This tube joins an arm's hinge to its motor mount on a spraying drone; 720 a year, at low cost.

Datum: the tube's inboard end.
- A hinge plug goes 55 mm into the bore, bonded, and is turned to suit whatever bore you choose. Two 3.2 mm blind rivets cross it level, 36 mm out.
- The mount clamps the outside, 35 mm in diameter, over the last 74 mm. The tube ends at 431 mm. An M3 locating screw enters from below, 10 mm from the outer end.
- A collar with an O-ring, squeezed 0.25 mm on the 35 mm diameter, is pushed on over the outer end and crosses the inboard end at every fold.
- Inside run two 4.5 mm leads, one of 2.5 mm and a 6 mm hose.

The rotor lifts with 124 N, 66 mm beyond the outer end. Tell me how far it bends.

Cost points to stock tube, sawn and drilled. I choose phenolic laminate: cheap, light, and insulating if a lead chafes.

With a 2 mm wall the bore is 31 mm, ample for leads and hose. Bending is worst where the plug ends: 124 N × 442 mm = 55 N m, which is 34 MPa at I = 28,300 mm⁴. At 7 GPa the rotor rises about 18 mm. That is the weak point. An aluminium tube of the same size would give about 2 mm at twice the weight.

Both ends get a 15° lead-in, 1.5 mm long and 0.4 mm deep, blended with a 2 mm radius. It is deeper than the O-ring's squeeze, so neither end cuts the ring. On its way from the outer end the ring also crosses the three drilled holes, whose edges can nick it if left sharp. They are countersunk at 90° to 4.1 mm across, at least 0.4 mm deep, and their rims rubbed smooth before the collar goes on. The tube's curve takes 0.08 mm off that depth at a hole's sides, which leaves 0.32 mm against the squeeze of 0.25 mm; a countersink 0.3 mm deep would leave only 0.22 mm.

The 3.3 mm rivet holes run level, on the neutral axis, where thrust stresses them least. The 3.2 mm locating hole pierces only the lower wall.

The model, in FreeCAD:

```python
"""Arm tube."""

import math
import FreeCAD as App
import Part
from FreeCAD import Vector

ARM_LENGTH = 540  # edge of the drone's body to rotor axis; PLUG_END and RIVET_X count from that edge, TUBE_STOP and LOCATOR_X from the axis
TUBE_D, TUBE_BORE = 35, 31
PLUG_END = 43
RIVET_X, RIVET_HOLE = 79, 3.3
RING_LEAD, RING_LEAD_ANGLE, RING_LEAD_R = 1.5, 15, 2  # ISO 3601-2 lead-in on the plug and both ends of the tube, which the ring rides over
TUBE_STOP = -66
TUBE_LENGTH = ARM_LENGTH + TUBE_STOP - PLUG_END
LOCATOR_X = -76
LOCATOR_HOLE = 3.2
SINK_D = 4.1  # countersinks of 90 degrees on all three holes, deeper than the ring's squeeze, since it rides over them too


def lead_round():
    """Start, middle and end of the arc between the lead-in at x = 0 and the tube's outside."""
    angle = math.radians(RING_LEAD_ANGLE)
    x = RING_LEAD + RING_LEAD_R * math.tan(angle / 2)
    z = TUBE_D / 2 - RING_LEAD_R
    return [Vector(x - RING_LEAD_R * math.sin(a), 0, z + RING_LEAD_R * math.cos(a)) for a in (angle, angle / 2, 0)]


RING_LEAD_D = TUBE_D - 2 * RING_LEAD * math.tan(math.radians(RING_LEAD_ANGLE))

near = lead_round()
far = [Vector(TUBE_LENGTH - p.x, 0, p.z) for p in reversed(near)]
ends = Part.makePolygon([
    far[2],
    Vector(TUBE_LENGTH, 0, RING_LEAD_D / 2),
    Vector(TUBE_LENGTH, 0, TUBE_BORE / 2),
    Vector(0, 0, TUBE_BORE / 2),
    Vector(0, 0, RING_LEAD_D / 2),
    near[0],
])
section = Part.Wire([
    Part.Arc(*near).toShape(),
    Part.LineSegment(near[2], far[0]).toShape(),
    Part.Arc(*far).toShape(),
    *ends.Edges,
])
part = Part.Face(section).revolve(Vector(0, 0, 0), Vector(1, 0, 0), 360)

rivet_x = RIVET_X - PLUG_END
locator_x = TUBE_LENGTH + LOCATOR_X - TUBE_STOP
part = part.cut(Part.makeCylinder(RIVET_HOLE / 2, 2 * TUBE_D, Vector(rivet_x, -TUBE_D, 0), Vector(0, 1, 0)))
part = part.cut(Part.makeCylinder(LOCATOR_HOLE / 2, TUBE_D, Vector(locator_x, 0, 0), Vector(0, 0, -1)))

sinks = [(rivet_x, Vector(0, 1, 0)), (rivet_x, Vector(0, -1, 0)), (locator_x, Vector(0, 0, -1))]  # x, and the way out of the tube
for x, out in sinks:
    base = Vector(x, 0, 0) + out * (TUBE_D / 2 - 1)
    part = part.cut(Part.makeCone(SINK_D / 2 - 1, SINK_D / 2 + 1, 2, base, out))  # its middle lies on the tube's outside

result = part
Part.show(result)
```
